Where a robot's forearm turns in its elbow, the spindle bearing must be held in the housing and its grease kept in. Datum: the housing's front face; heights run forward in mm.

- Bearing: outer ring 120 outside, standing 0.1 proud of the datum. Everything inside 101 diameter turns.
- O-ring 120 × 2 round the outer ring, in a step of the housing 125.2 across and 1.56 deep.
- Spindle: 90 diameter up to height 24, then a 118 flange that turns.
- Shaft seal 90 × 110 × 12.
- The forearm hides the front. Twelve M6 screws come from behind, with sealing rings under their heads, on a 136 circle starting at 15°, and reach to height 12.
- Housing nose: 152 outside.
- Tilting moment: 220 N m at rest, twice that in motion.
- A dot visible from the side, at 180°, pairs with one on the spindle's flange to mark zero.
- Dusty halls; 1,000 a year.

Since no screwdriver reaches the front, the ring itself carries the threads. Its rim is 12.5 thick, so the M6 screws engage over 12 mm, twice their diameter. That suits 6061-T6. At 440 N m the most loaded screw gets 4 × 440 / (12 × 0.136) ≈ 1.1 kN, well below its preload.

The rim is 149 outside, just within the housing's nose. Its bore of 104 clears the turning parts and presses on the outer ring over a band 8 wide. As the bearing stands 0.1 proud, the screws clamp it before the rim can touch the housing. The rim's back also squeezes the O-ring from 2 to 1.66, which seals the gap that is left.

Ahead of that, a 110 bore 12 deep takes the seal in a nose 124 outside. The nose ends at 22 and leaves 2 to the spindle's flange. Its 7 mm wall takes the zero dot, 1.5 deep.

Everything but the threads and the dot is round, so it is turned, and anodised black against dust and wiping.

The model, in build123d:

```python
"""J4 retainer."""

import math
from typing import NamedTuple
from build123d import *

J2_HEIGHT = 425
J2_FORWARD = 75
LOWER_ARM = 840
FOREARM = 890
WRIST = 90
TURRET_FOOT = 222
J2_CASE_SEAT = -98
UPRIGHT_RADIUS = 120
TURRET_SIDE = -134
ARM_FACE = -138
J2_HUB, J3_HUB = 118, 97
ELBOW_RIGHT = -42
BEAM_INNER = 85
HUB_RADIUS = 51
HUB_FACE = 77
WAYS = {"+X": (1, 0, 0), "-X": (-1, 0, 0), "+Y": (0, 1, 0), "-Y": (0, -1, 0), "+Z": (0, 0, 1), "-Z": (0, 0, -1)}
HERE = Location()
UP, DOWN = (Align.CENTER, Align.CENTER, Align.MIN), (Align.CENTER, Align.CENTER, Align.MAX)


def toward(at, way, x=None):
    """The place at a point with its z along way."""
    return Plane(at, WAYS[x or ("+Y" if way[1] == "X" else "+X")], WAYS[way]).location


def polar(radius, angle):
    return radius * math.cos(math.radians(angle)), radius * math.sin(math.radians(angle))


PITCH = {3: 0.5, 4: 0.7, 5: 0.8, 6: 1, 8: 1.25, 10: 1.5, 12: 1.75, 16: 2, 20: 2.5}
LEAD_IN, POINT = 0.5, math.tan(math.radians(20))


class Holes(NamedTuple):
    """Like holes, drilled from the side that way points to."""
    way: str
    at: list  # their mouths
    d: float
    depth: float
    kind: str = "through"  # or "blind", "tapped", "tapped through", "reamed", "bored"
    seat: tuple = ()  # spot face or counterbore above the mouth: diameter, height
    frame: Location = HERE

    def drill(self):
        """Diameter and full-diameter depth of the drilled hole."""
        if self.kind.startswith("tapped"):
            return self.d - PITCH[self.d], self.depth + 3 * PITCH[self.d] * (self.kind == "tapped")
        if self.kind == "bored":
            return math.ceil(self.d - 1), self.depth
        return (round(self.d - 0.3, 1), self.depth + 1) if self.kind == "reamed" else (self.d, self.depth)

    def places(self, lift=0):
        return [self.frame * toward(at, self.way) * Pos(0, 0, lift) for at in self.at]


def machine(*features):
    """Cuts holes and pockets from the part that is being built."""
    tools = []
    for cut in features:
        with BuildPart() as tool:
            if isinstance(cut, Holes):
                d, depth = cut.drill()
                Cylinder(cut.d / 2, cut.depth, align=DOWN)
                if depth > cut.depth or cut.kind == "blind":
                    turned([(0, 0), (d / 2, 0), (d / 2, -depth), (0, -depth - POINT * d / 2)])
                if cut.seat:
                    Cylinder(cut.seat[0] / 2, cut.seat[1], align=UP)
            else:
                with BuildSketch():
                    RectangleRounded(*cut.size) if isinstance(cut.size, tuple) else Circle(cut.size / 2)
                    if cut.island:
                        Circle(cut.island / 2, mode=Mode.SUBTRACT)
                extrude(amount=cut.rise)
                if cut.fit:
                    with Locations((0, 0, cut.rise)):
                        Cone(cut.size / 2, cut.size / 2 + LEAD_IN, LEAD_IN, align=DOWN)
        tools += [place * tool.part for place in cut.places()]
    add(tools, mode=Mode.SUBTRACT)


def zero_mark(way, at):
    return Holes(way, [tuple(Vector(at) + Vector(WAYS[way]))], 3, 2.5)


ZERO_MARKS = {"Base": [zero_mark("-Y", (-20, -124.5, 176))],
              "Turret": [zero_mark("-Y", (-20, TURRET_SIDE, TURRET_FOOT + 7)), zero_mark("+X", (J2_FORWARD + UPRIGHT_RADIUS, J2_CASE_SEAT + 5, J2_HEIGHT))],
              "Lower arm": [zero_mark("+X", (J2_HUB - 0.5, ARM_FACE - 15, 0)), zero_mark("-X", (-2.5 - J3_HUB, -86, LOWER_ARM))],
              "Elbow housing": [zero_mark("-X", (-92, ELBOW_RIGHT + 9, 0))],
              "J4 retainer": [zero_mark("-X", (-62, 0, 18))], "J4 spindle": [zero_mark("-X", (-59, 0, 298))],
              "Wrist beam": [zero_mark("-Y", (FOREARM, BEAM_INNER, HUB_RADIUS + 4))], "Wrist head": [zero_mark("+Z", (0, HUB_FACE - 4, HUB_RADIUS))],
              "J6 retainer": [zero_mark("+Z", (-52, 0, 12))], "Tool flange": [zero_mark("-X", (-42.5, 0, WRIST - 5.5))]}


def circle(centre, way, radius, count, start=0):
    """Points on a bolt circle; count may be a list of angles."""
    angles = [start + 360 * k / count for k in range(count)] if isinstance(count, int) else count
    return [tuple((toward(centre, way) * Pos(*polar(radius, a))).position) for a in angles]


def broken(points):
    """A polygon whose corners with a third number are chamfered by it; a negative one is passed on as a radius."""
    out = []
    for k, p in enumerate(points):
        near = [points[k - 1], points[(k + 1) % len(points)]] if len(p) == 3 and p[2] > 0 else []
        out += [tuple(p[i] + (q[i] - p[i]) * p[2] / math.dist(p[:2], q[:2]) for i in (0, 1)) for q in near] or [(*p[:2], *map(abs, p[2:]))]
    return out


def outline(points):
    """A polygon whose corners with a third number are rounded by it."""
    area = sum(p[0] * q[1] - q[0] * p[1] for p, q in zip(points, points[1:] + points[:1]))
    with BuildSketch() as sketch:
        Polygon(*[p[:2] for p in points[::1 if area > 0 else -1]], align=None)
        for p in points:
            if len(p) == 3:
                fillet(sketch.vertices().sort_by_distance(p[:2])[0], p[2])
    return sketch.sketch


def turned(profile, place=HERE, mode=Mode.ADD):
    """Revolves a section (radius, height, chamfer) about the z of place."""
    revolve(place * Plane.XZ.location * outline(broken(profile)), Axis(place), mode=mode)


J4_RETAINER_CIRCLE = (68, 12, 15)
J4_RETAINER = [(52, 0, 0.5), (74.5, 0, 0.5), (74.5, 12.5, 1), (62, 12.5), (62, 22, 1), (55, 22, 0.8), (55, 10), (52, 10)]
J4_RETAINER_TAPS = Holes("+Z", circle((0, 0, 12.5), "+Z", *J4_RETAINER_CIRCLE), 6, 12.5, "tapped through")
profile = J4_RETAINER
cuts = [J4_RETAINER_TAPS, *ZERO_MARKS["J4 retainer"]]

with BuildPart() as piece:
    turned(profile)
    if cuts:
        machine(*cuts)

result = piece.part
```
